A tracked teaching robot runs on ten of these, so we need 10,000 a year at a few tens of cents each. It is a free wheel that guides a track of acetal links.

It turns on a 626 ball bearing, 19 mm outside and 6 mm wide, centred on the track's middle. The links' running surface is 18.5 mm from the axle. Two rows of guide horns stand on it, 9 mm apart inside and 2.8 mm high, and the wheel runs between them.

When the robot drops off a sill, one wheel can take 65 N. When it turns on the spot, the track pushes the wheel sideways with about 5 N, either way. The bearing must stay in without loose parts, and a dealer should be able to press a new one in. Indoors, dry, with dust. It should run quietly and without grease.

Ten thousand a year pay for a mould, and acetal is springy enough for a bearing that snaps in. But plain acetal squeaks and wears where it rubs dry on acetal, as it does on the horns when the robot turns. The wheel is therefore moulded in an acetal grade with PTFE or silicone in it, which needs no grease. The tread is 37 mm in diameter, to suit the 18.5 mm axle height, and 8 mm wide, which leaves 0.5 mm to each row of horns.

A solid wheel would sink as it cools. Pockets 5.8 mm deep are therefore cored from the inner face, and leave a 2.2 mm rim, a 2.2 mm web and eight ribs of 1.1 mm. Pockets and tread have draft.

A moulded seat would not be round enough for the bearing, so it is bored afterwards to 18.9 mm, 0.1 mm tight. The bearing goes in from the outer face. It stops on a shoulder of 16 mm bore and snaps behind a bead of 18.4 mm. Shoulder and bead take the side push in the two directions, and no ring or glue is needed. The bearing lies 1 mm deep, in the middle of the width.

CAD program (FreeCAD, mm):

```python
"""Wheel. The outer face is up, and the bearing snaps in behind a bead; the inner face is cored out between ribs."""

import math
import FreeCAD as App
import Part
from FreeCAD import Vector

WHEEL_D, WHEEL_W, WHEEL_WALL, WHEEL_RIBS = 37, 8, 2.2, 8
BEARING_D = 19
BEARING_W = 6
SEAT_D, SEAT_SHOULDER_D, BEAD_D = BEARING_D - 0.1, 16, BEARING_D - 0.6
SEAT = [(BEARING_D + 0.2, 0), (BEAD_D, -0.55), (BEAD_D, -0.7), (SEAT_D, (BEARING_W - WHEEL_W) / 2), (SEAT_D, -(BEARING_W + WHEEL_W) / 2)]  # diameter, way in; the bead sets the bearing 1 mm deep

rim, seat, shoulder, top, draft = WHEEL_D / 2, SEAT_D / 2, SEAT_SHOULDER_D / 2, WHEEL_W / 2, 0.1


def pocket_outline(z, inset):
    """The rounded outline of a pocket centred on +x, drawn in by inset all round."""
    half = math.pi / WHEEL_RIBS
    inner, outer = seat + 1.6, rim - WHEEL_WALL
    to_rib = Vector(-math.sin(half), -math.cos(half), 0)
    corners = []
    for radius, side in ((inner + 1, -1), (outer - 1, 1)):
        angle = math.asin((1.1 / 2 + 1) / radius) - half
        radial = Vector(math.cos(angle), math.sin(angle), 0)
        centre = radial * radius + Vector(0, 0, z)
        to_arc = radial * side
        middle = (to_arc + to_rib).normalize()
        corners.append([centre + d * (1 - inset) for d in (to_arc, middle, to_rib)])
    a, b = corners
    c, d = [[Vector(p.x, -p.y, p.z) for p in corner] for corner in (b, a)]
    curves = [
        Part.Arc(a[0], a[1], a[2]),
        Part.LineSegment(a[2], b[2]),
        Part.Arc(b[2], b[1], b[0]),
        Part.Arc(b[0], Vector(outer - inset, 0, z), c[0]),
        Part.Arc(c[0], c[1], c[2]),
        Part.LineSegment(c[2], d[2]),
        Part.Arc(d[2], d[1], d[0]),
        Part.Arc(d[0], Vector(inner + inset, 0, z), a[0]),
    ]
    return Part.Wire([curve.toShape() for curve in curves])


corners = [(shoulder, -top), (rim, -top), (rim - draft, top), *[(d / 2, top + z) for d, z in SEAT], (shoulder, -BEARING_W / 2)]
points = [Vector(x, 0, z) for x, z in corners]
profile = Part.Face(Part.makePolygon(points + points[:1]))
wheel = profile.revolve(Vector(0, 0, 0), Vector(0, 0, 1), 360)
wheel = wheel.makeFillet(0.6, [e for e in wheel.Edges if e.BoundBox.ZMin > top - 0.01 and e.BoundBox.XMax > rim - 1])

depth = WHEEL_W - WHEEL_WALL
pocket = Part.makeLoft([pocket_outline(-top, 0), pocket_outline(-top + depth, depth * math.tan(math.radians(1)))], True, True)
pocket = pocket.makeFillet(0.6, [e for e in pocket.Edges if e.BoundBox.ZMin > top - WHEEL_WALL - 0.01])
pockets = [pocket.rotated(Vector(0, 0, 0), Vector(0, 0, 1), (i + 0.5) * 360 / WHEEL_RIBS) for i in range(WHEEL_RIBS)]

result = wheel.cut(pockets)
Part.show(result)
```
